Heights count from the fixed plate under the brake of a robot joint.
- This part sits on the motor shaft and carries a slipping clutch and the motor's encoder ring, at up to 3,950 rpm. The clutch slips at 1.0 N·m.
- Shaft: Ø13.98 from 0.5 to 12, with a shoulder at 0.5 and a flat 6.5 from the axis over the top 7.5 mm.
- Clutch, from below: clamp ring 0.8 (bore 16.2, three 2.2 mm holes on Ø20.5), lining 0.5, star 1.5 with its underside at 4, lining 0.5, pressure ring 0.8, wave spring. Star and linings have a 24.7 bore; the spring has a 25 bore, is Ø30, and gives 105 N at 1.5 high.
- The pressure ring has three inner flats at radius 11.5, at 90°, 210° and 330°, and mustn't turn on this part.
- Encoder ring: bore 17, Ø24, 2 thick, underside at 10.
- A brake pin stands at radius 16 and beyond.
- 6,000 a year.

The clutch's torque should come from lengths cut on a lathe, not from a fitter's feel. So the clamp ring is screwed tight against a step at 3.5 mm, and the flange above the spring starts at 8.3 mm. The clutch parts take 3.3 mm of that, which leaves exactly 1.5 mm for the spring.

The step is Ø24.5, a running fit in the 24.7 mm bores. Three flats at radius 11.4 turn the pressure ring and let it slide as the linings wear. Between them lie three M2 threads for the clamp ring.

The flange is Ø30, which backs the whole spring and stays 1 mm clear of the pin. A Ø16.98 nose centres the encoder ring.

The hub is turned from 7075-T6, strong enough for the small threads and light on a fast shaft. It is bonded to the shaft, and a broached D in the upper 7 mm of the bore locks it there.

The part in FreeCAD (millimetres):

```python
"""Brake hub. The clamp ring is screwed tight onto its step, whose length presses the wave spring 0.85 mm: there is nothing to adjust.
Between its two linings (friction 0.35) the star slips at 1 N m with the 105 N spring, and at 0.53 or 0.22 N m with the 55 or 23 N spring
of the smaller joints, which take the same hub: over the load, and under the gear's peak torque."""

import math
import FreeCAD as App
import Part
from FreeCAD import Vector

BOND = 0.02  # round bearings, hubs, encoder rings and keys, which slide into place and are bonded there
EDGE = 0.3  # lead-in on small and thin pieces
SHAFT_END_D = 14
FLAT_X = -6.5
REAR_FLAT = 7.5
HUB_Z, HUB_SLEEVE_D, HUB_STEP_D, HUB_D, HUB_TOP = 0.5, 16, 24.5, 30, 10
CLAMP_T, CLAMP_CIRCLE, CLAMP_ANGLES = 0.8, 20.5, (30, 150, 270)
HUB_FLAT_R, HUB_FLAT_ANGLES = 11.4, (90, 210, 330)  # they turn the pressure ring
STAR_Z = 4
STAR_T = 1.5
LINING_T = 0.5
WAVE_FITTED = 1.5
CLAMP_SEAT, PRESSURE_Z = STAR_Z - LINING_T, STAR_Z + STAR_T + LINING_T
HUB_FLANGE = PRESSURE_Z + CLAMP_T + WAVE_FITTED
RING_BORE = 17
RING_T = 2


def polar(r, angle):
    return r * math.cos(math.radians(angle)), r * math.sin(math.radians(angle))


def on_circle(d, angles, z=0):
    return [Vector(*polar(d / 2, a), z) for a in angles]


def half_section(*corners):
    """The half section of a round piece from corners (diameter, z). A third number is a chamfer."""
    ends = [Vector(c[0] / 2, 0, c[1]) for c in corners]
    points = []
    for i, c in enumerate(corners):
        p = ends[i]
        if len(c) == 3:
            for q in (ends[i - 1], ends[(i + 1) % len(ends)]):
                points.append(p + (q - p).normalize() * c[2])
        else:
            points.append(p)
    return Part.Face(Part.makePolygon(points + points[:1]))


def bore_flat(start, length):
    """The land that gives a hub's bore its D, where it lies on a flat of the motor shaft."""
    return Part.makeBox(1, 6, length, Vector(FLAT_X - BOND - 1, -3, start))


def hub_flats(play=0):
    """What is taken off the brake hub's step for its three flats."""
    flat = Part.makeBox(2, 10, HUB_FLANGE, Vector(HUB_FLAT_R + play, -5, 0))
    return [flat.rotated(Vector(0, 0, 0), Vector(0, 0, 1), a) for a in HUB_FLAT_ANGLES]


top = HUB_TOP + RING_T
section = half_section((SHAFT_END_D, HUB_Z, 0.2), (HUB_SLEEVE_D, HUB_Z, EDGE), (HUB_SLEEVE_D, CLAMP_SEAT), (HUB_STEP_D, CLAMP_SEAT, 0.2),
                       (HUB_STEP_D, HUB_FLANGE), (HUB_D, HUB_FLANGE), (HUB_D, HUB_TOP, EDGE), (RING_BORE - BOND, HUB_TOP),
                       (RING_BORE - BOND, top, EDGE), (SHAFT_END_D, top))
hub = section.revolve(Vector(0, 0, 0), Vector(0, 0, 1), 360)
hub = hub.cut(hub_flats())
hub = hub.fuse(bore_flat(top - REAR_FLAT + 0.5, REAR_FLAT - 0.5))
hub = hub.cut([Part.makeCylinder(2 / 2, top, p) for p in on_circle(CLAMP_CIRCLE, CLAMP_ANGLES)])

result = hub.removeSplitter()
Part.show(result)
```
